Between the two cheeks of a robot's turret is a roof with a 124 mm round service opening, and something has to shut it against washing water and dust. The roof has a ridge 1 mm behind the opening's centre; from there it falls 27° to the front and 8.5° to the rear, in aluminium 7 to 8 mm thick. The cheeks stand 144 mm apart. Polyurethane buffers take up the slopes from 108 mm down the front and 82 mm down the rear. Overhead, a barrel of 105 mm radius turns about an axis 121 mm above the ridge and 16 mm ahead of it. The arm that grows out of the barrel folds down to the front and to the rear until it meets the buffers; at its front stop it is about 5 mm above the ridge. There is no load beyond the odd hand or tool. Fitters open it rarely, to reach the bolts below. We need 500 a year.

The roof is two flats that meet at a line, so one piece of sheet with one bend of 35.5° fits it. I laser-cut it from 1.5 mm DC01, tumble the edges and powder coat it.

The opening reaches about 71 mm down the front slope and 62 mm down the rear. Flaps of 78 and 70 mm overlap it by 7 to 8 mm and end well short of the buffers. At 138 mm wide, the cover overlaps the opening by 7 mm at each side and leaves 3 mm to each cheek.

Four M4 button screws, 60 mm down each slope and 55 mm to each side of the middle, fall outside the round opening where the roof is solid. As the cover is seldom lifted, it is bedded in sealant, with no gasket. The barrel passes about 15 mm above the bend. The folded arm comes closer: at its front stop it clears the bend by about 4 mm. Corners are rounded to 10 mm, for the hands that reach in between the cheeks.

CAD program (build123d, mm):

```python
"""Deck cover. Shuts the opening over the bolts below the turret's roof, bedded in sealant.

The origin lies on the barrel's axis, midway between the cheeks; -X is the front and +Z is up.
"""

import math
from build123d import *

def polar(r, angle):
    return r * math.cos(math.radians(angle)), r * math.sin(math.radians(angle))


CENTRE = [(0, 0)]
CLEAR = {3: 3.4, 4: 4.5, 5: 5.5, 6: 6.6, 8: 9.0, 16: 18.0}
RIDGE = (16, -121)
ROOF_SLOPES = (27, 8.5)
DECK_COVER_W, DECK_COVER_T, DECK_COVER_FLAPS, DECK_COVER_SCREWS = 138, 1.5, (78, 70), [(60, -55), (60, 55)]


def disc(d, z0, z1, plane=Plane.XY, points=CENTRE, mode=Mode.ADD):
    with BuildSketch(plane.offset(z0)) as circles:
        with Locations(*points):
            Circle(d / 2)
    extrude(circles.sketch, z1 - z0, dir=plane.z_dir, mode=mode)


def bore(d, z0, z1, plane=Plane.XY, points=CENTRE):
    disc(d, z0, z1, plane, points, Mode.SUBTRACT)


ROOFS = [Plane((RIDGE[0], 0, RIDGE[1]), x_dir=(way * polar(1, a)[0], 0, -polar(1, a)[1]), z_dir=(way * polar(1, a)[1], 0, polar(1, a)[0])) for way, a in zip((-1, 1), ROOF_SLOPES)]


def on_roof(k, along, above=0.0):
    point = ROOFS[k].from_local_coords((along, 0, above))
    return point.X, point.Z


t, (front, rear) = DECK_COVER_T, DECK_COVER_FLAPS
back = t * math.tan(math.radians(sum(ROOF_SLOPES) / 2))
with BuildPart() as p:
    with BuildSketch(Plane.XZ):
        with BuildLine():
            FilletPolyline(on_roof(0, front), RIDGE, on_roof(1, rear), radius=t)
            FilletPolyline(on_roof(0, front, t), on_roof(1, -back, t), on_roof(1, rear, t), radius=2 * t)
            for k, flap in enumerate(DECK_COVER_FLAPS):
                Line(on_roof(k, flap), on_roof(k, flap, t))
        make_face()
    extrude(amount=DECK_COVER_W / 2, both=True)
    fillet([e for e in p.edges().filter_by(GeomType.LINE) if abs(e.length - t) < 0.01], 10)
    for roof in ROOFS:
        bore(CLEAR[4], 0, t, roof, DECK_COVER_SCREWS)

result = p.part
```
